Job: keep a robot's front cover, with its glass, in line with the monitor behind it. Two of these lie across the monitor's back, one at each row of its mounting threads, so we need 400 a year.

From the middle of the row:
- M4 threads in the monitor at 100 either side. The same screws hold the monitor's carrier, which lies flat against the other side.
- Four bosses on the cover, 11 mm across, beside the monitor at 199 either side and 14 above and below the row. They end flush with its back, and take M4 screws from behind.

Cover and glass weigh about 6 kg together. At worst a visitor's 30 N lands on one end. The cover's bosses are bonded by hand and may sit a few tenths out.

All faces it touches are flush, so a flat bar is enough: 420 × 50 mm, laser cut from 3.04 mm S235 and zinc plated, with no bends.

The length covers bosses at ±199 with 11 mm beyond their centres, and the width covers ±14 in the same way. The monitor's holes are 4.5 mm. Those for the bosses are 5 mm, which lets an M4 screw sit 0.5 mm off centre and takes up the hand bonding.

The end overhangs the monitor's screw by 99 mm. With 30 N there the bar bends 30 × 99³ / (3 × 210,000 × 117) = 0.4 mm. At the screw hole the stress is 2,970 / 70 = 42 N/mm², far below the steel's 235. Stiffness, not strength, therefore sets the thickness. The corners are rounded by 4 mm.

The part in build123d (millimetres):

```python
"""Display rail."""

from build123d import *

DECK = 3.04
CLEAR = {3: 3.4, 4: 4.5, 5: 5.5, 6: 6.6, 8: 9}  # clearance holes for screws
VESA = [(u, v) for u in (-100, 100) for v in (-200, 200)]  # VESA 200 x 400, M4
RAIL_W, RAIL_END, RAIL_HOLE, RAIL_SCREWS = 50, 210, 5, [(u, v) for u in (-199, 199) for v in (-14, 14)]


def rounds(points, d):
    """Circles of one size, as a sketch."""
    with BuildSketch(mode=Mode.PRIVATE) as pattern:
        with Locations(*points):
            Circle(d / 2)
    return pattern.sketch


with BuildPart() as rail:
    with BuildSketch():
        RectangleRounded(2 * RAIL_END, RAIL_W, 4)
        add(rounds([(u, 0) for u, _ in VESA[::2]], CLEAR[4]) + rounds(RAIL_SCREWS, RAIL_HOLE), mode=Mode.SUBTRACT)
    extrude(amount=DECK)

result = rail.part
```
